A trigger pulse of about 0.3 A has to get from a terminal at the side of a capsule to the centre of a silicon wafer. Design the conductor.

Zero is the wafer's top, on the capsule's axis. An insulating plunger presses the conductor on the wafer with 3.1 N, within a 5 mm window. The spring above the plunger sits at 5.7 mm, so stay below that near the axis. The way out is a radial Kovar tube, 4.9 mm up, with a 1.8 mm bore that starts 19 mm from the axis. On its way there the conductor crosses the cathode pole, which it must not touch, in a radial slot 2 mm wide; a separate PTFE sleeve with a 0.8 mm bore goes over it there, from 2.5 to 12.4 mm from the axis. After assembly the tube is flattened from 30.5 to 35.5 mm and resistance welded there; a lead hole takes up 32.5 to 34.5 mm. The conductor goes in from inside the capsule, at a slant of 5°.

No flux or solder is allowed inside. Make 20,000 a year.

The conductor must press at one end and weld at the other, without solder. Bare nickel wire of 0.6 mm does both, since nickel welds directly to Kovar.

The lower end is headed to 1.2 mm across and 0.4 mm high. That gives the plunger something to press on and spreads the force on the silicon: 3.1 / 1.13 mm² = 2.7 MPa.

From the head the wire rises to the tube's centreline at 4.9 mm and turns once, with a radius of 1.2 mm, two wire diameters. Its top there is at 5.2 mm, leaving 0.5 mm below the spring.

It ends 30.9 mm from the axis, 0.4 mm inside the flattened length. The tube grips it there, while the flat between wire and lead hole stays solid for the seal. During feeding, 11.9 mm of wire lies in the tube at 5° and takes up 11.9 × tan 5° + 0.6 = 1.64 mm of the 1.8 mm bore.

The model, in OpenSCAD:

```openscad
// Gate wire. Up from its head, then straight along the pole's slot and through the gate tube into the pinch.

$fn = 96;

ANODE_H = 6;
BACKING_T = 1.8;
WAFER_T = 0.5;
WAFER_Z = ANODE_H + BACKING_T;
SILVER_Z = WAFER_Z + WAFER_T;
GATE_Z = 13.2;
GATE_REACH = 35.5;
PINCH_AT = 4.6;
WIRE_D = 0.6;
WIRE_R = 1.2;
HEAD_D = 1.2;
HEAD_H = 0.4;
WIRE_RISE = GATE_Z - SILVER_Z;
WIRE_RUN = GATE_REACH - PINCH_AT;
eps = 0.01;

module wire() {
    // rise
    cylinder(d = WIRE_D, h = WIRE_RISE - WIRE_R + eps);

    // bend
    translate([-WIRE_R, 0, WIRE_RISE - WIRE_R])
        rotate([90, 0, 0])
            rotate_extrude(angle = 90)
                translate([WIRE_R, 0])
                    circle(d = WIRE_D);

    // run
    translate([-WIRE_R + eps, 0, WIRE_RISE])
        rotate([0, -90, 0])
            cylinder(d = WIRE_D, h = WIRE_RUN - WIRE_R + eps);
}

union() {
    wire();
    cylinder(d = HEAD_D, h = HEAD_H);
}
```
